The customer brings a laser scanner of about 1 kg, and we supply what it stands on. It goes on the flat deck of an outdoor robot, ahead of the camera mast.

From the stand's centre, the deck has M5 threads at 84 mm to each side and 42 mm ahead and behind. There is free deck for 130 mm to each side, 85 mm ahead and 100 mm behind. The scanner takes four M4 screws from below on a 70 mm square, and its cable comes out in the middle through a plug of up to 28 mm.

Antennas on the robot reach 100 mm above the deck and must stay below its view, so put its base at least 110 mm up. Shaking blurs the scan. People will also grab it: allow 150 N sideways at the top.

Stiffness matters more than strength here, so I choose 2 mm DC01 steel, three times as stiff as aluminium of the same thickness. It is laser-cut, bent four times into a hat shape and powder coated black.

The top stands 126 mm above the deck, clear of the antennas. It is 118 × 106 mm, with the four screw holes and a 30 mm hole for the plug. The legs spread a little toward the deck, and feet 26 mm wide carry the M5 screws outside them, where a key reaches from above.

With 150 N sideways, each leg takes 75 N and bends like the post of a frame, to about 70 MPa near its folds. That leaves room to cut metal away. A large slot and four slits in each leg save about 125 g in all. The open front and rear let a hand in to the scanner's screws and plug. The slits follow the leg's slanting edges.

The model, in build123d:

```python
"""Lidar bracket."""

import math
from build123d import *

SIDES = (1, -1)
CLEAR = {3: 3.4, 4: 4.5, 5: 5.5, 6: 6.6, 8: 9, 10: 11}
SKIN = 1.5
DECK_Z = 766
BRACKET_T = 2
BRACKET_Z = 892
BRACKET_FOOT = 26
BRACKET_TOP, BRACKET_BASE = (59, 53), (70, 61)  # half width, half length
BRACKET_SLOT, BRACKET_SLITS, BRACKET_SLIT_PITCH = (62, 28), (46, 14), (78, 58)
BRACKET_SCREW_Y, LIDAR_HOLES, LIDAR_BORE = 42, 70, 30


def grid_of(wide, long, x=0, y=0):
    """The corners of a rectangle about x, y."""
    return [(x + i * wide / 2, y + j * long / 2) for i in SIDES for j in SIDES]


def sides_of(points):
    return list(zip(points, points[1:] + points[:1]))


def normal_of(points):
    return sum((a.cross(b) for a, b in sides_of(points)), Vector()).normalized()


def facet(outward, *points, side=1):
    """One flat face of a sheet piece, by its corners on the outer skin; side -1 mirrors it in x."""
    points = [Vector(side * x, y, z) for x, y, z in points]
    return points if normal_of(points).dot(Vector(side * outward[0], *outward[1:])) > 0 else points[::-1]


def across(outward, *points):
    """A facet that is symmetric in x, by the corners of its left half."""
    return facet(outward, *points, *[(-x, y, z) for x, y, z in points[::-1]])


def plane_of(face, x_dir):
    return Plane(sum(face, Vector()) / len(face), x_dir, normal_of(face))


def meetings(face, others):
    """Where a facet meets others: its edge, the other facet and its edge, and the angle of the fold (convex is positive)."""
    for k, (a, b) in enumerate(sides_of(face)):
        way = (b - a).normalized()
        for j, other in enumerate(others):
            for m, (c, d) in enumerate(sides_of(other)):
                in_line = (c - a).cross(way).length + (d - a).cross(way).length < 1e-3
                if in_line and min((c - a).dot(way), (b - a).length) - max((d - a).dot(way), 0) > 1:
                    yield k, j, m, math.atan2(normal_of(face).cross(normal_of(other)).dot(way), normal_of(face).dot(normal_of(other)))


def set_back(face, amounts):
    """A facet's edges, each moved inward by its amount."""
    inward = [normal_of(face).cross((b - a).normalized()) for a, b in sides_of(face)]
    ends = []
    for k, corner in enumerate(face):
        (u, p), (v, q) = (inward[k - 1], amounts[k - 1]), (inward[k], amounts[k])
        c = u.dot(v)
        ends.append((corner + u * p, corner + v * q) if c > 0.999 else (corner + (u * (p - c * q) + v * (q - c * p)) / (1 - c * c),) * 2)
    return [(a[1], b[0]) for a, b in sides_of(ends)]


def folded(thick, faces, neighbours=(), short=0, radius=None):
    """Sheet folded at an inside radius of one thickness, unless one is given: each facet hangs on the first earlier one that it meets.
    Other meetings, also with the neighbours' facets, are open corners for a weld; free edges end short by that much."""
    radius = radius or thick
    back, bends = [[short] * len(face) for face in faces], {}
    for i, face in enumerate(faces):
        for k, j, m, angle in sorted(meetings(face, [*faces, *neighbours]), key=lambda found: found[1]):
            back[i][k] = max(thick * math.tan(angle / 2), 0) + (0.2 if j < len(faces) else 0.02)
            if j < i:
                bends.setdefault(i, (k, j, m, angle))
    for i, (k, j, m, angle) in bends.items():
        back[i][k] = back[j][m] = (radius + thick if angle > 0 else radius) * math.tan(abs(angle) / 2)
    edges = [set_back(face, amounts) for face, amounts in zip(faces, back)]
    with BuildPart() as sheet:
        for face, rim in zip(faces, edges):
            corners = [p for (a, b), (c, _) in sides_of(rim) for p in ([a] if (b - c).length < 1e-6 else [a, b])]
            extrude(Face(Wire.make_polygon(corners)), thick, dir=-normal_of(face))
        for i, (k, j, m, angle) in bends.items():
            (a, b), (c, d), out = edges[i][k], edges[j][m], normal_of(faces[i])
            way = (b - a).normalized()
            a, b = a + way * max((d - a).dot(way), 0), b + way * min((c - b).dot(way), 0)
            axis = Axis(a - out * (radius + thick), way) if angle > 0 else Axis(a + out * radius, -way)
            add(Solid.revolve(Face(Wire.make_polygon([a, b, b - out * thick, a - out * thick])), math.degrees(abs(angle)), axis))
    return sheet.part


LEFT = (1, 0, 0)
ABOVE = (0, 0, 1)
BRACKET_SCREWS = grid_of(2 * BRACKET_BASE[0] + BRACKET_FOOT + BRACKET_T, 2 * BRACKET_SCREW_Y)
PUNCH = 2 * SKIN  # depth of a hole through one wall


def hat_facets(top, base, foot, height, thick):
    """A hat section along y that stands on z = 0: top, two legs, two feet. top and base are half width and half length."""
    (a, b), (c, d) = top, base
    return [across(ABOVE, (a, -b, height), (a, b, height)),
            *[facet(LEFT, (a, -b, height), (a, b, height), (c, d, thick), (c, -d, thick), side=s) for s in SIDES],
            *[facet(ABOVE, (c, -d, thick), (c, d, thick), (c + foot, d, thick), (c + foot, -d, thick), side=s) for s in SIDES]]


height = BRACKET_Z - DECK_Z
faces = hat_facets(BRACKET_TOP, BRACKET_BASE, BRACKET_FOOT, height, BRACKET_T)
lean = math.degrees(math.atan2(BRACKET_BASE[1] - BRACKET_TOP[1], height))
with BuildPart() as bracket:
    add(folded(BRACKET_T, faces))
    for leg, side in zip(faces[1:3], SIDES):
        with BuildSketch(plane_of(leg, (0, side, 0))):
            SlotOverall(*BRACKET_SLOT, rotation=90)
            for way in SIDES:  # the slits follow the leg's edges
                with Locations(Location((way * BRACKET_SLIT_PITCH[0] / 2, 0), 90 + way * lean)):
                    with GridLocations(BRACKET_SLIT_PITCH[1], 0, 2, 1):
                        SlotOverall(*BRACKET_SLITS)
        extrude(amount=-BRACKET_T, mode=Mode.SUBTRACT)
    with Locations((0, 0, height)):
        Hole(LIDAR_BORE / 2, PUNCH)
        with GridLocations(LIDAR_HOLES, LIDAR_HOLES, 2, 2):
            Hole(CLEAR[4] / 2, PUNCH)
    with Locations(*[(*p, BRACKET_T) for p in BRACKET_SCREWS]):
        Hole(CLEAR[5] / 2, PUNCH)

result = bracket.part
```
